A lift rotor on a drone would strike the boom if its hub sat straight on the motor, so a part between them must raise it. The motor's 38 mm seat is the datum: the boom's crown lies 6.5 mm below it, a pilot of 9.95 mm diameter stands 19.5 mm above it, and four M4 threads, 8 mm deep, lie on a 23 mm circle. The rotor's hub is 40 mm across and 12 mm thick, has to be centred by the same pilot, and is clamped under a 3 mm plate; the blades' trailing edges hang about 6.5 mm below the hub's underside and need at least 7 mm of air over the boom. Thrust reaches 159 N and torque 6 N m. Four rotors an aircraft make 240 parts a year.

Height settles this part. At 8.5 mm the blades pass about 8.5 mm above the boom, and the pilot still fills 11 of the hub's 12 mm. Stock M4 x 30 screws then go through plate, hub and spacer, 23.5 mm in all, and leave 6.5 mm in the motor's 8 mm threads.

The two faces must be parallel, or the rotor's tips run out of track, so it is turned from 6061 bar; aluminium doesn't creep under the screws as a plastic would. The 38 mm outside matches the motor's seat, and the 10 mm bore slides over the pilot.

Four 4.5 mm holes on the 23 mm circle are drilled in a jig. Even without friction, 6 N m would load each screw with only 130 N sideways. Edges have a 0.4 mm chamfer, and the part is anodised against weather.

CAD program (FreeCAD, mm):

```python
"""Rotor spacer."""

import FreeCAD as App
import Part
from FreeCAD import Vector
from math import cos, radians, sin

CLEAR = {2: 2.4, 3: 3.4, 4: 4.5, 5: 5.5, 6: 6.6}  # clearance holes by thread
ROTOR_Z = 462
MOTOR_H = 51
HUB_D = 40
HUB_PCD = 23
HUB_PILOT = 10
PLATE_Z = 394.5
PLATE_T = 8
MOTOR_Z = PLATE_Z + PLATE_T


def circle_of(d, count=4, start=45):
    return [(d / 2 * cos(radians(start + 360 * k / count)), d / 2 * sin(radians(start + 360 * k / count))) for k in range(count)]


MOTOR_TOP = MOTOR_Z + MOTOR_H
height = ROTOR_Z - MOTOR_TOP
lead = 0.4

spacer = Part.makeCylinder((HUB_D - 2) / 2, height)
spacer = spacer.cut(Part.makeCylinder(HUB_PILOT / 2, height))

# a lead-in on each edge of the rim and the bore
rims = [e for e in spacer.Edges if isinstance(e.Curve, Part.Circle)]
spacer = spacer.makeChamfer(lead, rims)

holes = [Part.makeCylinder(CLEAR[4] / 2, 20, Vector(x, y, 0)) for x, y in circle_of(HUB_PCD)]
spacer = spacer.cut(holes)

result = spacer
Part.show(result)
```
